A fixed axle carries the idler wheel between the two arms of a sliding yoke. Measured from the middle, two bronze bushes of 35 mm bore run on it from 8.5 to 59.2 mm each way. Seal collars of 32 mm bore are pressed on from 59.5 to 72.5 mm, and no oil may creep out under them. The arms are 20 mm thick, from 72.5 to 92.5 mm, with a 30 mm bore and an 8 mm cross hole in their middle for a pin. A blow on the wheel loads the axle with 51 kN, shared by both arms. The bushes lose about 0.04 mm of bore when pressed in. The yoke slides between walls, so nothing may stand out beyond the arms. Plan for 300 a year.

Bending decides the steel. Each bush passes on 25.5 kN at 34 mm from the middle, and each arm holds at 82.5 mm, so the moment is 1,240 N m. In a 34.9 mm journal that is about 300 MPa. Heat-treated 42CrMo4 carries it with a margin of two or more.

The axle is turned in steps that shrink toward the ends, so everything slides on from outside. The journal is 34.9 mm, the collar seats are 32.05 mm for a press fit, and the ends are 29.92 mm to slip into the arms. Each step is also the next part's stop. Journals are induction-hardened, and all seats ground.

A groove 3.3 mm wide and 28 mm in diameter lies under each collar, for an O-ring that stops creeping oil. The stress there is about 215 MPa. Cross holes of 8 mm take the pins, where bending is almost nil. At 185 mm long, the axle ends flush with the arms.

The part in build123d (millimetres):

```python
"""Idler axle."""

from build123d import *

BEAM_HALF = 100
SIDE_T = 6
BEAM_INSIDE = BEAM_HALF - SIDE_T
SLIDE_PLAY = 1.5
PRESS = 0.05
RUNNING = 0.08
JOURNAL_PLAY = 0.1
EDGE_BREAK = 0.5
COLLAR_FLOOR = 13
AXLE_D, AXLE_SEAT_D, AXLE_END_D, AXLE_HALF = 35, 32, 30, BEAM_INSIDE - SLIDE_PLAY
ARM_T = 20
ARM_INSIDE = AXLE_HALF - ARM_T
ARM_OUT = AXLE_HALF - ARM_T / 2
ORING_CORD = 2.5
ORING_GROOVE_D = 28
ORING_GROOVE_W = 3.3
ORING_OUT = ARM_INSIDE - COLLAR_FLOOR / 2
AXLE_PIN = (8, 60, 1.5)  # spring pin ISO 8752: diameter, length, wall


def rims(part, diameter, *heights):
    """The circular edges of that diameter, at those heights."""
    return [e for e in part.edges().filter_by(GeomType.CIRCLE) if abs(e.radius - diameter / 2) < 0.001 and any(abs(e.arc_center.Z - z) < 0.001 for z in heights)]


journal = ARM_INSIDE - COLLAR_FLOOR
with BuildPart() as axle:
    for d, half in ((AXLE_D - JOURNAL_PLAY, journal), (AXLE_SEAT_D + PRESS, ARM_INSIDE), (AXLE_END_D - RUNNING, AXLE_HALF)):
        Cylinder(d / 2, 2 * half)
        chamfer(rims(axle, d, half, -half), EDGE_BREAK)
    with BuildSketch(Plane.XZ), Locations(*[(ORING_GROOVE_D / 2, way * ORING_OUT) for way in (1, -1)]):
        Rectangle(ORING_CORD, ORING_GROOVE_W, align=(Align.MIN, Align.CENTER))
    revolve(axis=Axis.Z, mode=Mode.SUBTRACT)
    with Locations(*[Location((0, 0, way * ARM_OUT), (90, 0, 0)) for way in (1, -1)]):
        Hole(AXLE_PIN[0] / 2)

result = axle.part
```
